This part takes the last gear mesh of a small gearmotor and carries a push-on road wheel. z runs outboard from the housing's seam.

1. Wheel fit: 5.4 mm shaft with two flats 3.7 mm apart, from z = 10.2 to 18.5.
2. Housing: greased 5.6 mm bore from z = 8.0 to 9.4, with a thrust face at z = 8.0.
3. Driver: 12-tooth nylon pinion, module 0.5, shift +0.3, 12 mm away, teeth from z = 4.9 to 7.85.
4. A hardened 2 mm steel pin, ending at z = 15, joins this part firmly to the shaft's other half.
5. Underneath, a gear ends at z = 5.35. Three moulding stubs, up to 0.6 mm high, may stand on it at radius 2.85 mm.
6. Loads: 0.08 N·m at stall, and 25 N across the shaft at z = 27 from a hand.
7. 100,000 a year; 200 rpm.

Making gear and shaft in one piece takes the 0.08 N·m to the wheel without a joint. Acetal suits the nylon driver and the greased plastic bearing. It is injection moulded, with two slides forming the shaft so that the flats stay parallel.

The 12 mm axis distance gives 36 teeth. They are 2.1 mm wide and carry 0.08 / 0.009 = 8.9 N, about 28 MPa with a form factor of 0.3. A 7.6 mm collar ends at z = 7.85, leaving 0.15 mm of float.

The bore for the pin is 0.04 mm tight, which strains the acetal by 2%. A weld line there could split, so the bore is blind and the gate sits in the middle of the closed shaft end, in a shallow dimple. The pin is gripped from the gear's back to z = 15 and stiffens the shaft where the hand load bends it; the acetal around it is to be tested. A 0.6 mm deep groove in the gear's back clears the stubs below.

CAD program (build123d, mm):

```python
"""Output gear."""

from math import acos, cos, degrees, pi, radians, sin, tan
from build123d import *

SIDES = (-1, 1)
DRAFT = 1
SHAFT_D, SHAFT_AF, SHAFT_END, FLAT_START = 5.4, 3.7, 18.5, 10.2
END_DIMPLE_D, END_DIMPLE_DEPTH = 2, 0.1
PIN_GRIP = 0.04
LEAD_IN = 0.3
CASE_W = 18.8
CASE_WALL = 1.2
THRUST_D, THRUST_H = 7.6, 0.2
END_FLOAT = 0.15
CASE_FLOOR = CASE_W / 2 - CASE_WALL
THRUST_Z = CASE_FLOOR - THRUST_H
MODULE, PRESSURE_ANGLE, TOOTH_THINNING, SHIFT = 0.5, 20, 0.05, 0.3
WHEEL_TOOTH = (1.3, 1.35)
Z_OUTPUT = 36
PIN_D = 2
OUTPUT_PIN_L = 30
COLLAR_T = 1.2
STUB_ROOM = 0.6
GROOVE_FROM = 2
GROOVE_TO = 3.7
FIRST_LEVELS = (-THRUST_Z + COLLAR_T + 2 * END_FLOAT, -1.1, 0.9, 5.35)  # the gear underneath: its hub's foot, the back and face of its larger ring of teeth, and its upper end
OUTPUT_LEVELS = (FIRST_LEVELS[3] + END_FLOAT, 7.6, THRUST_Z - END_FLOAT)  # wheel's back and face, thrust collar


def polar(radius, angle):
    return radius * cos(radians(angle)), radius * sin(radians(angle))


def slope(angle):
    return tan(radians(angle))


def section(points, radii=0):
    """A closed outline in the XZ plane; radii rounds its corners, one for each point."""
    with BuildSketch(Plane.XZ) as outline:
        with BuildLine():
            Polyline(*points, close=True)
        make_face()
        for point, radius in zip(points, radii or ()):
            if radius:
                fillet(outline.vertices().sort_by_distance((*point, 0))[0], radius)
    return outline.sketch


def two_flats(diameter, across, z=0):
    """A circle with two flats that face along y."""
    with BuildSketch(Plane.XY.offset(z)) as outline:
        Circle(diameter / 2)
        Rectangle(2 * diameter, across, mode=Mode.INTERSECT)
    return outline.sketch


def discs(diameter, places, z=0):
    with BuildSketch(Plane.XY.offset(z)) as outline:
        with Locations(*places):
            Circle(diameter / 2)
    return outline.sketch


def bore(diameter, start, end):
    """A hole along z, with a lead-in at its start."""
    r, way = diameter / 2, 1 if end > start else -1
    with BuildPart() as hole:
        revolve(section([(0, start), (r + LEAD_IN, start), (r, start + way * LEAD_IN), (r, end), (0, end)]), Axis.Z)
    return hole.part


def gear_outline(teeth, shift, z, tooth):
    """Involute teeth, each flank an arc through three points of the involute."""
    pitch, alpha, (addendum, dedendum) = MODULE * teeth / 2, radians(PRESSURE_ANGLE), tooth
    base, tip, root = pitch * cos(alpha), pitch + MODULE * (addendum + shift), pitch - MODULE * (dedendum - shift)
    thickness = MODULE * (pi / 2 + 2 * shift * tan(alpha)) - TOOTH_THINNING

    def half_angle(radius):
        roll = acos(min(1, base / radius))
        return degrees(thickness / (2 * pitch) + tan(alpha) - alpha - tan(roll) + roll)

    start = max(base, root)
    flank = [(r, half_angle(r)) for r in (start, (start + tip) / 2, tip)]
    with BuildSketch(Plane.XY.offset(z)) as outline:
        with BuildLine():
            for k in range(teeth):
                at, foot = k * 360 / teeth, flank[0][1]
                for s in SIDES:
                    ThreePointArc(*[polar(r, at + s * a) for r, a in flank])
                    if start > root:
                        Line(polar(root, at + s * foot), polar(start, at + s * foot))
                Line(*[polar(tip, at + s * flank[2][1]) for s in SIDES])
                Line(polar(root, at + foot), polar(root, at + 360 / teeth - foot))
        make_face()
    return outline.sketch


def shaft_end(start, shoulder):
    """Thrust collar, journal, and flats from the shoulder on; the gate is in the middle of the end, so no weld line runs along the bore."""
    collar = OUTPUT_LEVELS[2]
    with BuildPart() as shaft:
        extrude(discs(THRUST_D, [(0, 0)], start), collar - start)
        extrude(discs(SHAFT_D, [(0, 0)], collar), shoulder - collar)
        extrude(two_flats(SHAFT_D, SHAFT_AF, shoulder), SHAFT_END - shoulder)
        chamfer(shaft.faces().sort_by(Axis.Z)[-1].edges(), LEAD_IN)
        extrude(discs(END_DIMPLE_D, [(0, 0)], SHAFT_END), -END_DIMPLE_DEPTH, mode=Mode.SUBTRACT)
    return shaft.part


back, face, _ = OUTPUT_LEVELS
with BuildPart() as gear:
    extrude(gear_outline(Z_OUTPUT, -SHIFT, back, WHEEL_TOOTH), face - back)
    add(shaft_end(face, FLAT_START))
    floor, lean = back + STUB_ROOM, STUB_ROOM * slope(10 * DRAFT)
    revolve(section([(GROOVE_FROM, back), (GROOVE_TO, back), (GROOVE_TO - lean, floor), (GROOVE_FROM + lean, floor)]), Axis.Z, mode=Mode.SUBTRACT)
    add(bore(PIN_D - PIN_GRIP, back, OUTPUT_PIN_L / 2), mode=Mode.SUBTRACT)

result = gear.part
```
